On the side of a welding robot's turret, the leads of two motors come out of a 74 by 56 mm opening and need a closed space in which to turn toward their sockets. The cover for it stands on a round flat face 126 mm across, with four M5 threads on a 92 mm circle, at 45° to the level. The leads leave straight outward through a split grommet for a 44 mm hole. That hole must first pass an M23 plug beside three leads. A motor hangs 72 mm above the face's centre. Sparks land here, and fitters lean on it. Yearly need: 400.

The shape is a deep dome with sunk screws. Sheet metal would need several welded pieces for that, while a simple open-and-shut mould forms it in one shot. Flame-retardant PC-ABS suits the sparks and takes paint.

The dome is 126 mm across, matching its seat and staying 9 mm under the motor. It stands 94 mm high, which gives the leads room to turn. The wall is 3 mm throughout, and 1.5° of draft lets it off the core.

Screws through the top would have to be over 90 mm long. Each one sits instead at the bottom of a well, on a 3 mm floor against the turret, so a short M5 does. The wells widen from 10 to 13 mm for the driver and for draft. Where they meet the top, inner and outer radii keep the wall even, which avoids sink marks.

The part in CadQuery (millimetres):

```python
"""Junction cover."""

import math
import cadquery as cq

JUNCTION_D, JUNCTION_Y, JUNCTION_END, JUNCTION_WALL, JUNCTION_BOLTS = 126, 52, 146, 3, 92
JUNCTION_HOLE = 44
SCREW_CLEARANCE = 5.5  # M5


def junction_dome(inset=0):
    """The junction cover's outside, or its room, with a well for each screw."""
    r, depth = JUNCTION_D / 2 - inset, JUNCTION_END - JUNCTION_Y - inset
    floor = 0 if inset else JUNCTION_WALL
    draft = math.radians(1.5)
    top = r - depth * math.tan(draft)
    reach = (24 - inset) / math.tan((math.pi / 2 + draft) / 2)  # from the sharp corner to the ends of its arc

    dome = (
        cq.Workplane("XZ")
        .moveTo(0, 0)
        .lineTo(r, 0)
        .lineTo(top + reach * math.sin(draft), depth - reach * math.cos(draft))
        .tangentArcPoint((top - reach, depth), relative=False)
        .lineTo(0, depth)
        .close()
        .revolve(360, (0, 0, 0), (0, 1, 0))
    )
    well = (
        cq.Workplane("XZ")
        .polyline([(0, floor), (5 + inset, floor), (6.5 + inset, depth + 1), (0, depth + 1)])
        .close()
        .revolve(360, (0, 0, 0), (0, 1, 0))
        .val()
    )
    wells = (
        cq.Workplane("XY")
        .polarArray(JUNCTION_BOLTS / 2, 45, 360, 4)
        .eachpoint(lambda place: well.moved(place))
    )
    return (
        dome.cut(wells)
        .edges("not (%CIRCLE or %LINE)")  # the mouths of the wells
        .fillet(1.5 * JUNCTION_WALL - inset)  # the wall turns into each well at an even thickness
    )


cover = (
    junction_dome()
    .cut(junction_dome(JUNCTION_WALL))
    .copyWorkplane(cq.Workplane("XY"))
    .circle(JUNCTION_HOLE / 2)  # passes an M23 plug beside three leads
    .cutBlind(JUNCTION_END - JUNCTION_Y + 1)
    .copyWorkplane(cq.Workplane("XY"))
    .polarArray(JUNCTION_BOLTS / 2, 45, 360, 4)
    .circle(SCREW_CLEARANCE / 2)
    .cutBlind(JUNCTION_WALL)
)

result = cover
```
